This panel closes the right side of an indoor transport cart between its floor sheet and its deck. Lengths count from the middle of the cart, heights from the floor sheet, depths from the panel's outside. The deck's underside is 213 mm up. Below it, a frame rail lies from 3 to 23 mm deep, its top at 211.8 mm, and M5 deck screws enter it at ±196 mm, 13 mm deep. The deck's edge can press on the rail with 500 N. M4 screws come up through the floor sheet at ±125 and ±325 mm, 9 mm deep. The body's cut corners begin at ±360 mm. A scanner looks out sideways between heights of 39 and 82 mm, from +68 mm forward. Corner lights show from ±310 mm outward, between 134 and 154 mm. Two hundred of this hand are needed each year.

The panel is a large flat cover with a fold at the top and one at the foot, so I cut it from 1.2 mm DC01 and bend it. It is 718.8 mm long, which leaves 0.6 mm at each corner.

The top flange is 22 mm wide and fills the 1.2 mm between rail and deck. The deck's load passes through it as plain pressure, and the deck screws hold it through 6.6 mm holes. The foot flange is 16 mm wide, with four clinch nuts for the M4 screws from below.

The scanner's view takes a notch 43 mm high that is open to the front end. It leaves a tongue 39 mm high along the floor, which would be loose without the foot flange and the screws at +125 and +325 mm. The notch's closed corners are rounded to 3 mm. Two more notches, 20 mm high, let the corner lights show.

The model, in FreeCAD:

```python
"""Right skirt."""

import math

import FreeCAD as App
import Part
from FreeCAD import Vector

LENGTH, WIDTH, CORNER = 840, 600, 60
END_X, SIDE_Y = LENGTH / 2, WIDTH / 2
FLOOR_Z, FLOOR_T = 105, 2
BASE_Z = FLOOR_Z + FLOOR_T
SKIN, SKIN_R = 1.2, 1.2  # sheet thickness, inside bend radius
WIDE = {3: 4, 4: 5, 5: 6.6, 6: 7}  # holes that meet a welded or folded piece
CLINCH_HOLE = {4: 5.4}
TUBE = 20
POST_H = 173
SILL_TOP = BASE_Z + TUBE
RAIL_Z = SILL_TOP + POST_H
TOP_Z = RAIL_Z + TUBE  # the deck's underside, from the ground
SKIRT_H = TOP_Z - BASE_Z
SIDE_RAIL_Y = 287
DECK_SIDE_X = 196
SLOT_LOW, SLOT_HIGH, SLOT_X, SLOT_R = 39, 82, 68, 3
LIGHT_MID, LIGHT_H, LIGHT_LEG = 144, 20, 50
CORNER_GAP = 0.6
FLANGE_W = 16
SIDE_TOP_W = 22
SIDE_FLANGE_X = (-335, 345)
RELIEF = 1.5
SKIRT_SCREW_IN = 9
SIDE_SCREW_X = (-325, -125, 125, 325)


def bent(x, z, width, top=False, t=SKIN, r=SKIN_R):
    """Section of a bent sheet at x: t thick, with the inside radius r."""
    up = -1 if top else 1

    def at(y, h):
        return Vector(x, y, z + up * h)

    c = r + t  # bend centre, from both outer faces
    outer_mid = c - c * math.sqrt(0.5)
    inner_mid = c - r * math.sqrt(0.5)
    edges = [
        Part.LineSegment(at(0, 6), at(0, c)),
        Part.Arc(at(0, c), at(outer_mid, outer_mid), at(c, 0)),
        Part.LineSegment(at(c, 0), at(width, 0)),
        Part.LineSegment(at(width, 0), at(width, t)),
        Part.LineSegment(at(width, t), at(c, t)),
        Part.Arc(at(c, t), at(inner_mid, inner_mid), at(t, c)),
        Part.LineSegment(at(t, c), at(t, 6)),
        Part.LineSegment(at(t, 6), at(0, 6)),
    ]
    return Part.Face(Part.Wire([e.toShape() for e in edges]))


def flange(wall, x0, x1, z, width, top=False):
    """The wall with an inward flange at its lower or upper edge, with a relief at each end."""
    relief_h = SKIN + SKIN_R + 0.7
    relief = Part.makeBox(x1 - x0 + 2 * RELIEF, 4 * SKIN, 2 * relief_h,
                          Vector(x0 - RELIEF, -2 * SKIN, z - relief_h))
    sheet = bent(x0, z, width, top).extrude(Vector(x1 - x0, 0, 0))
    return wall.cut(relief).fuse(sheet).removeSplitter()


def drill_down(piece, places, d, z, depth):
    """Upright holes in the piece, from z down."""
    return piece.cut([Part.makeCylinder(d / 2, depth, Vector(x, y, z - depth)) for x, y in places])


half = END_X - CORNER - CORNER_GAP
part = Part.makeBox(2 * half, SKIN, SKIRT_H, Vector(-half, 0, 0))

slot = Part.makeBox(END_X, SKIN, SLOT_HIGH - SLOT_LOW, Vector(SLOT_X, 0, SLOT_LOW))
slot_corners = [e for e in slot.Edges
                if abs(e.CenterOfMass.x - SLOT_X) < 0.001 and abs(e.Length - SKIN) < 0.001]
slot = slot.makeFillet(SLOT_R, slot_corners)
lights = [Part.makeBox(2 * LIGHT_LEG, SKIN, LIGHT_H, Vector(x - LIGHT_LEG, 0, LIGHT_MID - LIGHT_H / 2))
          for x in (END_X - CORNER, CORNER - END_X)]
part = part.cut([slot, *lights])

part = flange(part, *SIDE_FLANGE_X, 0, FLANGE_W)
part = flange(part, *SIDE_FLANGE_X, SKIRT_H, SIDE_TOP_W, top=True)
part = drill_down(part, [(x, SKIRT_SCREW_IN) for x in SIDE_SCREW_X], CLINCH_HOLE[4], SKIN, SKIN)
part = drill_down(part, [(s * DECK_SIDE_X, SIDE_Y - SIDE_RAIL_Y) for s in (1, -1)], WIDE[5], SKIRT_H, SKIN)

result = part
Part.show(result)
```
